Design the arm that turns a brake drive's rotation into a push on the pedal's rod: 750 N, square to the arm, on a pin with a 12 mm shank at 145 mm radius. The rod's ball sits on that pin with its centre 14 mm in front of the arm. The drive's output flange offers a 38 mm pilot 3 mm high, six M5 threads on a 50 mm circle, and an 8 mm dowel that stands out 6 mm at 25 mm radius, square to the arm. The drive's cover lies 4 mm behind the flange's face. At rest the arm's flank leans on a rubber-like buffer, 16 mm across, which reaches 6 mm past that face; its centre is 55.5 mm from the axis and 20.5° to the side of the arm's centreline, on the same side as the dowel. Seen from the front with the arm up, that is the left. Forty a year are needed.

The arm is a 12 mm plate of 7075 with a 72 mm hub, narrowing from 38 to 34 mm. Preload of about 7 kN puts some 210 MPa under each M5 head, which is too near the yield of 6061.

The buffer stands partly behind the arm, so I mill a round pocket 20 mm across and 6.5 mm deep into the rear flank. It leaves 0.5 mm above the buffer and wraps round its side. The pocket and a lightening slot make the weakest section, about 94 mm below the pin. There 750 N bends the arm with 70 N m, about 46 MPa. The rod pushes 20 mm in front of the plate's middle, so it also twists the arm with 15 N m. If the unpocketed side of the slot, 10.4 by 12 mm, took all of that, it would see 54 MPa of shear. With the bending that makes some 104 MPa, about a fifth of 7075's yield.

The hub's 38 mm recess centres the arm. The screws clamp it, and the dowel backs them up: 109 N m at 25 mm is 4.4 kN, or 91 MPa on its 6 mm of length. Hub and pin bores are cut in one set-up to keep their distance true.

The model, in CadQuery:

```python
"""Brake crank. Z is the drive's axis and points into the drive: Z = 0 is the arm's back, on the flange's face, and its front is at Z = -12. The arm runs along Y, with dowel and buffer toward +X."""

import math
import cadquery as cq

CLEARANCE = {3: 3.4, 4: 4.5, 5: 5.5, 6: 6.6}
DRILL_POINT = 140
LEAD_IN = 0.5


def polar(radius, angle):
    return radius * math.cos(math.radians(angle)), radius * math.sin(math.radians(angle))


LEAN, TIP, SLOTS, DOWEL = -24.5, 162, (57, 108), (25, 0)
REST_PIN_R = 55.5
REST_PIN_ANGLE = 45
BRAKE_BUFFER_D = 16
CRANK_R, CRANK_T, HUB_D = 145, 12, 72
ARM_ROOT_W, ARM_TIP_W, ARM_TIP_R, ARM_ROOT_R, CRANK_CHAMFER = 38, 34, 5, 10, 0.8
ARM_SLOT_W, ARM_SLOT_L = 16, 36
HUB_BORE, HUB_BORE_D = 32, 9
HUB_PILOT_D = 38
HUB_PILOT_ROOM = 3.2
HUB_GRIP = 5
HUB_SCREW_R, HUB_SCREWS = 25, 6
NEST_D, NEST_DEPTH = 20, 6.5  # the brake's buffer nests in the back of its arm
NEST = tuple(a + b for a, b in zip(polar(REST_PIN_R, REST_PIN_ANGLE - LEAN), polar((NEST_D - BRAKE_BUFFER_D) / 2, REST_PIN_ANGLE - LEAN - 90)))
DOWEL_D = 8
DOWEL_ROOM = 7
PIN_D = 12


def point_length(diameter):
    return diameter / 2 / math.tan(math.radians(DRILL_POINT / 2))


def cutter(*lengths):
    """A round cutter through (diameter, depth) points, down from the origin."""
    points = [(0, 0), *((d / 2, -z) for d, z in lengths)]
    return cq.Workplane("XZ").polyline(points).close().revolve(360, (0, 0), (0, 1))


def reamed_hole(diameter, depth):
    drill = round(diameter - 0.2, 1)
    return cutter((diameter, 0), (diameter, depth), (drill, depth), (drill, depth + 1), (0, depth + 1 + point_length(drill)))


# Outline of arm and hub
arm = (
    cq.Workplane("XY")
    .polyline([(ARM_ROOT_W / 2, 0), (ARM_TIP_W / 2, TIP), (-ARM_TIP_W / 2, TIP), (-ARM_ROOT_W / 2, 0)])
    .close()
    .extrude(-CRANK_T)
    .union(cq.Workplane("XY").circle(HUB_D / 2).extrude(-CRANK_T))
)
arm = arm.edges("|Z and >Y").fillet(ARM_TIP_R)
arm = arm.edges("|Z").filter(lambda e: 1 < e.Center().y < HUB_D / 2).fillet(ARM_ROOT_R)

# Slots, and the chamfer round all edges of both faces
arm = (
    arm.faces(">Z").workplane(origin=(0, 0, 0))
    .pushPoints([(0, y) for y in SLOTS])
    .slot2D(ARM_SLOT_L, ARM_SLOT_W, 90)
    .cutThruAll()
)
arm = arm.faces("<Z or >Z").edges().chamfer(CRANK_CHAMFER)

# Pin and dowel
arm = arm.faces("<Z").workplane(origin=(0, CRANK_R, 0)).cskHole(PIN_D, PIN_D + 2 * LEAD_IN, 90)
arm = arm.cut(reamed_hole(DOWEL_D, DOWEL_ROOM).translate((*DOWEL, 0)))

# Hub bore, buffer nest and hub screws
arm = arm.cut(cutter(
    (HUB_PILOT_D + 2 * CRANK_CHAMFER, 0), (HUB_PILOT_D, CRANK_CHAMFER), (HUB_PILOT_D, HUB_PILOT_ROOM), (HUB_BORE, HUB_PILOT_ROOM),
    (HUB_BORE, CRANK_T - CRANK_CHAMFER), (HUB_BORE + 2 * CRANK_CHAMFER, CRANK_T), (0, CRANK_T)))
arm = arm.faces(">Z").workplane(origin=(0, 0, 0)).pushPoints([NEST]).hole(NEST_D, NEST_DEPTH)
arm = (
    arm.faces("<Z").workplane(origin=(0, 0, 0))
    .polarArray(HUB_SCREW_R, 30, 360, HUB_SCREWS)
    .cboreHole(CLEARANCE[5], HUB_BORE_D, CRANK_T - HUB_GRIP)
)

result = arm
```
